Two pressed handles cross and turn on one pin, and this is that pin. The outer handle has two 1.5 mm cheeks whose inner faces stand 12.22 mm apart. One cheek has a 6 mm hole and the other a 5 mm hole. The inner handle fits between them, 12.02 mm across its own two cheeks, with 6 mm holes. It must swing 27.5° freely for the life of the tool, with no wobble that can be felt.

The pin carries up to 3.8 kN, shared between its two sides. It is never taken out. It is handled indoors and its ends are in plain view. Quantity: 10,000 a year.

The danger here is the closing operation: a plain rivet, when set, would draw the outer cheeks together, and there is only 0.2 mm of play to lose. So the shank has a shoulder. It is 5.98 mm across and 13.72 mm long, which is one cheek plus the 12.22 mm gap, and it butts against the inside of the far cheek. Only a 5 mm neck, 1.5 mm long, passes through that cheek to be set.

The weakest section is the neck: 1.9 kN on 19.6 mm² is 97 MPa in shear. Soft 23MnB4 is enough, and it heads and sets without cracking. The rivet is cold headed from wire and nickel plated, and its shank is ground for a 0.02 mm running fit. Both heads are 8.2 mm across, 2.5 mm high as made and 1.8 mm as set, with 0.5 mm rounded rims for the hand.

CAD program (FreeCAD, mm):

```python
"""Main rivet."""

import FreeCAD as App
import Part
from FreeCAD import Vector

JAW_T = 9
SHEET, SIDE_PLAY, NEST_PLAY = 1.5, 0.01, 0.1
CHEEK = JAW_T / 2 + SIDE_PLAY + SHEET
JOGGLE = SHEET + NEST_PLAY
HEAD_R = 0.5
PIVOT_HOLE = 6
PLAY = 0.02
MAIN_RIVET = [(8.2, 2.5), (PIVOT_HOLE - PLAY, 2 * (CHEEK + JOGGLE) - SHEET), (5, SHEET), (8.2, 1.8)]


def stack(top, steps):
    """A round piece of steps (diameter, length), from the height top downward."""
    pieces = []
    for d, length in steps:
        top -= length
        pieces.append(Part.makeCylinder(d / 2, length, Vector(0, 0, top)))
    return pieces[0].multiFuse(pieces[1:])


steps = MAIN_RIVET

rivet = stack(steps[0][1], steps)
top = steps[0][1]
bottom = top - sum(length for d, length in steps)
rims = [e for e in rivet.Edges
        if any(all(abs(v.Z - z) < 1e-5 for v in e.Vertexes) for z in (top, bottom))]

result = rivet.makeFillet(HEAD_R, rims)
Part.show(result)
```
